A racing seat in a moving cockpit stands on two low portals, and this is the upright at each of their four corners. It rises from the flat top of a floor runner, 50.8 mm wide with its middle 188 mm from the seat's centre line, to a crossbar of rectangular tube, 31.75 mm high and 38.1 mm fore-and-aft, whose top lies 104.2 mm above the runner and whose ends are 208 mm from the centre line. The seat's slides stand on the bar 152 mm from the centre line. With a 120 kg rider and the cockpit's cues, one corner sees up to 1 kN downward and 100 N level at the top; the machine works indoors, and 400 uprights are needed a year.

The corner should look and weld like a picture frame, so the upright uses the crossbar's own section: S235 tube of 31.75 x 38.1 mm. The 38.1 mm side runs fore-and-aft. Its outer face is 208 mm out, which leaves 5.4 mm of runner beside it: 2 mm of flat and then the corner's 3.4 mm round, enough for a 3 mm fillet weld.

The top is sawn at 45 degrees to meet the bar's mitre, which closes both tubes without caps. The foot is sawn square. The outer side is 104.2 mm long and the inner one 72.5 mm.

With a 2.3 mm wall the section has about 300 mm², so 1 kN gives 3.3 MPa. The level force bends the foot by 100 N x 104 mm, another 3 MPa or so. The seat's load comes down on the bar 40 mm inside the upright's middle, and through the welded corner it bends the upright by at most 1 kN x 40 mm; with a section modulus of 2750 mm³ that is 15 MPa. Together they make some 21 MPa, against a yield of 235. Strength is no issue; the wall is there to weld without burning through. Sawing is the only cut.

CAD program (build123d, mm):

```python
"""Riser post. It lies along x with its foot at x = 0; y points toward the seat's centre line, and z runs fore-and-aft."""

import math
from build123d import *

THIN_PLATE = 3.04
PLATE = 4.76
WALL, LIGHT_WALL, BASE_WALL = 2.3, 1.9, 3  # tube walls
SMALL_TUBE, BEAM_TUBE, POST_TUBE = 38.1, 50.8, 76.2
SIN60, TAN30 = math.sin(math.radians(60)), math.tan(math.radians(30))
RAIL_W, RAIL_H = 38.1, 50.8
BASE_SIDE = 522
ARM_HALF = 248
ARM_ROOT = 2 * (BASE_SIDE - ARM_HALF * SIN60)
NODE_HALF = 165
NODE_TOP = 1262
CRADLE_D = 41.275
CRADLE_Z = 732
FLOOR_RAIL_WALL = 4.76
CRADLE_CORNER = (290, 484)  # of the front tube's lower run
FLOOR_Z, FLOOR_EDGE = CRADLE_Z + CRADLE_D / 2, 454
FLOOR_TOP = FLOOR_Z + THIN_PLATE
COPE_BACK = 8
RUNNER_REAR = -545
RUNNER_TOP = FLOOR_TOP + SMALL_TUBE
RISER_HALF = 208
RISER_T = 31.75
RISER_TOP = 898
BEAM_Y, POST_IN, POST_W = 570, 920, -107
BEAM_FRONT = BEAM_Y + BEAM_TUBE / 2
SCREEN_W = 948
SCREEN_T = 50
SCREEN_GAP = 4
SCREEN_Y = 700
SCREEN_Z = 1687
SCREEN_TURN = 50
NYLON_H = 9
SCREEN_HALF = (SCREEN_W + SCREEN_GAP) / 2
SCREEN_RAIL_BACK = SCREEN_T + NYLON_H + THIN_PLATE  # from a screen's face to the rails
SCREEN_RAIL_Y = SCREEN_Y + SCREEN_RAIL_BACK + SMALL_TUBE / 2
SCREEN_RAIL_HALF = SCREEN_HALF + (SCREEN_RAIL_Y - SCREEN_Y) * math.tan(math.radians(SCREEN_TURN / 2))
UPPER_RAIL_Z, UPPER_ARM_L = SCREEN_Z - POST_TUBE / 2, 660
STRUT_FROM = 1268
WHEEL_ARM_END = 20


def polar(r, w, turn, z=0):
    """The point r out along the direction turn, and w to the left of it."""
    return Vector(r, w, z).rotate(Axis.Z, turn)


def corner_radius(wall):
    return round(1.5 * wall, 1)


def box_tube(w, h, wall, start, end, mitres=(0, 0)):
    """A sawn rectangular tube along x, w wide and h high; each cut leans by its mitre, as seen from above."""
    near, far = (math.tan(math.radians(m)) * w for m in mitres)
    with BuildPart() as tube:
        with BuildSketch(Plane.YZ.offset(start - 2 * w)):
            RectangleRounded(w, h, corner_radius(wall))
            RectangleRounded(w - 2 * wall, h - 2 * wall, corner_radius(wall) - wall, mode=Mode.SUBTRACT)
        extrude(amount=end - start + 4 * w)
        with BuildSketch():
            Polygon((start - near, -w), (end - far, -w), (end + far, w), (start + near, w), align=None)
        extrude(amount=h, both=True, mode=Mode.INTERSECT)
    return tube.part


def ring_rail(outer_length):
    half = outer_length / 2 - RAIL_W / 2 * TAN30
    return dict(w=RAIL_W, h=RAIL_H, wall=BASE_WALL, start=-half, end=half, mitres=(-30, 30))


NOTCH_RAIL_HALF = ARM_HALF - PLATE
TUBES = {  # the sawn tubes of the base
    "Long rail": ring_rail(2 * (ARM_ROOT - BASE_SIDE / 2) / SIN60),
    "Cross rail": ring_rail(2 * ARM_HALF),
    "Notch rail": dict(w=BEAM_TUBE, h=RAIL_H, wall=BASE_WALL, start=-NOTCH_RAIL_HALF, end=NOTCH_RAIL_HALF),
}
COPE_X = (CRADLE_CORNER[1] - (FLOOR_EDGE - CRADLE_D / 2) / 2) / SIN60  # where a floor rail's middle line meets a cradle tube's
FLOOR_RAIL_HALF = COPE_X - COPE_BACK / SIN60
BEAM_HALF = (POST_IN - BEAM_Y / 2) / SIN60
ARM_WAY = polar(1, 0, -SCREEN_TURN)
LOWER_ARM_L = (POST_W + POST_TUBE / 2 - Vector(SCREEN_RAIL_HALF, SCREEN_RAIL_Y).dot(polar(0, 1, 30))) / ARM_WAY.dot(polar(0, 1, 30))
STRUT_Y = SCREEN_RAIL_Y - SMALL_TUBE


def square(side, wall, length, mitres=(0, 0)):
    return dict(w=side, h=side, wall=wall, start=0, end=length, mitres=mitres)


def screen_rail(start, end, mitres):
    return dict(w=SMALL_TUBE, h=POST_TUBE, wall=LIGHT_WALL, start=start, end=end, mitres=mitres)


TUBES |= {
    "Floor rail": dict(w=CRADLE_D, h=CRADLE_D, wall=FLOOR_RAIL_WALL, start=-FLOOR_RAIL_HALF, end=FLOOR_RAIL_HALF, mitres=(30, -30)),
    "Runner": dict(w=BEAM_TUBE, h=SMALL_TUBE, wall=WALL, start=0, end=BEAM_FRONT - RUNNER_REAR),
    "Riser bar": dict(w=RISER_T, h=SMALL_TUBE, wall=WALL, start=RISER_T / 2 - RISER_HALF, end=RISER_HALF - RISER_T / 2, mitres=(-45, 45)),
    "Riser post": dict(w=RISER_T, h=SMALL_TUBE, wall=WALL, start=0, end=RISER_TOP - RISER_T / 2 - RUNNER_TOP, mitres=(0, -45)),
    "Wheel post": square(SMALL_TUBE, WALL, NODE_TOP - RUNNER_TOP),
    "Front beam": dict(w=BEAM_TUBE, h=BEAM_TUBE, wall=WALL, start=-BEAM_HALF, end=BEAM_HALF, mitres=(30, -30)),
    "Node block": square(POST_TUBE, WALL, NODE_HALF - POST_W - POST_TUBE / 2),
    "Screen post": square(POST_TUBE, WALL, UPPER_RAIL_Z - THIN_PLATE - NODE_TOP),
    "Screen rail": screen_rail(-SCREEN_RAIL_HALF, SCREEN_RAIL_HALF, (-SCREEN_TURN / 2, SCREEN_TURN / 2)),
    "Lower arm": screen_rail(0, LOWER_ARM_L, (-SCREEN_TURN / 2, 60 - SCREEN_TURN)),
    "Upper arm": screen_rail(0, UPPER_ARM_L, (-SCREEN_TURN / 2, 0)),
    "Screen strut": square(SMALL_TUBE, LIGHT_WALL, SCREEN_Z + POST_TUBE / 2 - STRUT_FROM),
    "Strut stay": square(SMALL_TUBE, LIGHT_WALL, STRUT_Y - SMALL_TUBE / 2 - BEAM_FRONT),
    "Wheel arm": square(SMALL_TUBE, WALL, BEAM_Y - BEAM_TUBE / 2 - WHEEL_ARM_END),
}

result = box_tube(**TUBES['Riser post'])
```
